Four of these hang on the sides of a toy car's deck and carry its two axles. Positions are from the middle of the deck's tab.

The deck's tab is level, 9 mm long, 2.5 mm thick and stands out 2.5 mm. The plywood is sorted by thickness: sheets of this grade lie within 0.05 mm of 2.5 mm, and other grades get slots of their own width. The axle is a plain steel rod of 2 mm, and its centre lies 4.5 mm below the datum. A soft collar, 5 mm in diameter, turns with the rod beside the outer face and must find a flat face to rub on.

- Load: about 0.3 N when running, and 25 N upward from the rod when someone leans on the car.
- Speed: about 700 rpm at 1 m/s. The car has little thrust, so the rod must turn freely, without oil.
- The floor is 18 mm below the datum; stay 8 mm above it.
- Pushed on by a child, without tools or glue.
- 80,000 a year, for dry rooms.

The load is small and the running time short, so the wood itself can be the bearing. The holder is laser-cut from 2.5 mm plywood, as thick as the tab stands out, so the joint ends flush.

The slot is 8.92 x 2.42 mm, 0.08 mm tight on the tab both ways. Within the grade, the grip on the tab's thickness runs from 0.03 to 0.13 mm. The axle hole is 2.4 mm. Its 0.4 mm of play keeps the rod free even if two holders aren't quite in line.

The outline is a rounded triangle, 21 mm long, with its point down. It is widest around the slot, which carries the press fit. The point has wood for at least 2.65 mm around the rod's centre, so the 5 mm collar rubs on a full face. The thinnest wall beside the hole is 1.45 mm, and 2.1 mm separate hole and slot.

Under 25 N the rod presses with 25 / (2 × 2.5) = 5 MPa. That may dent soft plywood, so it needs a test.

The model, in CadQuery:

```python
"""Axle holder. Origin in the middle of the slot for the deck's tab; on the car, x runs along it, y up and z across."""

import cadquery as cq

PLY = 2.5  # three-ply basswood, as sold for models
GRIP = 0.08  # every slot is drawn this much smaller than the tab that it holds
SLOT = PLY - GRIP
SHORT_TAB = 9  # length of the deck's tab
AXLE_HOLE = 2.4  # the bare plywood is the bearing
AXLE_DROP = 4.5  # from the middle of the deck to the axle
HOLDER_L = 21
HOLDER_TOP = 4.3  # above the middle of the deck
HOLDER_TIP = 7.3  # below it
HOLDER_R = 2.2

x, top, tip = HOLDER_L / 2 - HOLDER_R, HOLDER_TOP - HOLDER_R, HOLDER_R - HOLDER_TIP
holder = (
    cq.Workplane("XY")
    .polyline([(0, tip), (x, top), (-x, top)])
    .close()
    .offset2D(HOLDER_R)
    .moveTo(0, 0)
    .rect(SHORT_TAB - GRIP, SLOT)
    .moveTo(0, -AXLE_DROP)
    .circle(AXLE_HOLE / 2)
    .extrude(PLY / 2, both=True)
)

result = holder
```
